This post carries the right side of a glassware rack behind a bench unit. Coordinates: x from the unit's centre plane, y back from the housing's front, z from the bench.

It bolts to the housing's rear wall, at y 171, with two M6 socket screws at x 358, z 26 and 84. They are tightened from behind with a 5 mm key. From z 103 to 112 the edge of the housing's cover laps over that wall and reaches y 173. A rubber pad, 12 mm across and 4 mm high, goes under the post at x 358, y 239. Pad and housing feet must both reach the bench despite tolerances.

Two crossbars and a rail lie against its front at y 251, each with an M6 screw at x 360. The bars must adjust between z 300 and 480, the rail between 530 and 700. Their ends reach x 370. Stay within x 340 to 382 and below z 750.

Raised glass puts 108 N on it, acting downward at y 104. Solvent vapour is present. 300 a year.

The post has to stand 80 mm behind the wall it bolts to, so the foot is a channel and the upper part a plain angle, all from one 3 mm DC01 sheet, laser cut, bent and powder coated.

Up to z 100 the front flange lies on the housing. From there the side web narrows to 26 mm at z 200. Above that runs a 30 x 26 mm angle up to z 738. The glass bends it with 108 N x 147 mm = 15.9 N m. Over a modulus of about 500 mm³ beside the slot that is 32 MPa.

The bolt slots are 10 x 7 mm and upright, so the post can settle until its pad meets the bench. A small flange at the bottom bears on that pad. Two 10 mm holes in the rear flange let the key through.

Slots 6.6 mm wide, at z 284 to 498 and 512 to 726, give the bars and rail their adjustment. A further slot lies at 170 to 270.

CAD program (build123d, mm):

```python
"""Right upright."""

from math import acos, hypot, sin, tan
from build123d import *

CASE_D = 171
MAST_BOLT_X, MAST_BOLT_Z, MAST_BOLT_SLOT, KEY_HOLE = 358, (26, 84), (10, 7), 10
MAST_X, MAST_Y, MAST_H, MAST_W, MAST_SIDE, MAST_T, MAST_FOOT_Z, GUSSET_Z = 376, 251, 738, 30, 26, 3, 100, 200
MAST_PAD = (12, 4)
SLOT_X, SLOT_W, MAST_SLOTS = 360, 6.6, ((170, 270), (284, 498), (512, 726))


def rounded(points):
    """Turns each corner (u, v, radius) into a line and an arc (u, v, u on the way, v on the way)."""
    out = []
    for i, p in enumerate(points):
        if len(p) != 3:
            out.append(p)
            continue
        at = Vector(p[:2])
        a, b = ((Vector(points[k % len(points)][:2]) - at).normalized() for k in (i - 1, i + 1))
        half = acos(a.dot(b)) / 2
        start, end, mid = at + a * (p[2] / tan(half)), at + b * (p[2] / tan(half)), at + (a + b).normalized() * (p[2] / sin(half) - p[2])
        out += [(start.X, start.Y), (end.X, end.Y, mid.X, mid.Y)]
    return out


def outline(points, plane=Plane.XZ):
    """The face inside a closed row of points, corners and arcs."""
    points = rounded(points)
    edges = [Edge.make_three_point_arc(a[:2], b[2:], b[:2]) if len(b) == 4 else Edge.make_line(a[:2], b)
             for a, b in zip(points, points[1:] + points[:1]) if hypot(a[0] - b[0], a[1] - b[1]) > 1e-6]
    return plane * Face(Wire(edges))


def strip(points, t, plane):
    """The section of a sheet that lies left of the points, bent with an inner radius of t."""
    ways = [(Vector(b) - Vector(a)).normalized() for a, b in zip(points, points[1:])]
    near, far = [], []
    for p, a, b in zip(points, ways[:1] + ways, ways + ways[-1:]):
        q = Vector(p) + Vector(0, 0, t).cross(a + b) / (1 + a.dot(b))
        radii = ((), ()) if a == b else ((2 * t,), (t,)) if a.cross(b).Z > 0 else ((t,), (2 * t,))
        near.append((*p, *radii[0]))
        far.append((q.X, q.Y, *radii[1]))
    return outline(near + far[::-1], plane)


def cut(depth):
    """Cuts the last sketch both ways."""
    extrude(amount=depth, both=True, mode=Mode.SUBTRACT)


def holes(d, places):
    with Locations(*places):
        Circle(d / 2)


back, inner, low, bend = MAST_Y + MAST_T, MAST_X - MAST_W, MAST_PAD[1], 2 * MAST_T
with BuildPart() as part:
    extrude(strip([(inner, CASE_D), (MAST_X, CASE_D), (MAST_X, back), (inner, back)], MAST_T, Plane.XY.offset(low)), MAST_H - low, dir=(0, 0, 1))
    with Locations((MAST_X, back, low)):
        Box(2 * MAST_W, 2 * bend, 2 * bend, mode=Mode.SUBTRACT)
    extrude(strip([(back - MAST_SIDE, low), (back, low), (back, low + bend)], MAST_T, Plane.YZ.offset(inner)), MAST_W - bend, dir=(1, 0, 0))
    with BuildSketch(Plane.YZ):
        Polygon((0, MAST_FOOT_Z), (CASE_D + 2 * MAST_T, MAST_FOOT_Z), (back - MAST_SIDE, GUSSET_Z), (back - MAST_SIDE, MAST_H), (0, MAST_H), align=None)
    cut(MAST_X)
    with BuildSketch(Plane.XZ.offset(-MAST_Y)):
        for low, high in MAST_SLOTS:
            with Locations((SLOT_X, (low + high) / 2)):
                SlotOverall(high - low, SLOT_W, rotation=90)
        holes(KEY_HOLE, [(MAST_BOLT_X, z) for z in MAST_BOLT_Z])
    cut(MAST_T)
    with BuildSketch(Plane.XZ.offset(-CASE_D)), Locations(*[(MAST_BOLT_X, z) for z in MAST_BOLT_Z]):
        SlotOverall(*MAST_BOLT_SLOT, rotation=90)
    cut(MAST_T)

result = part.part
```
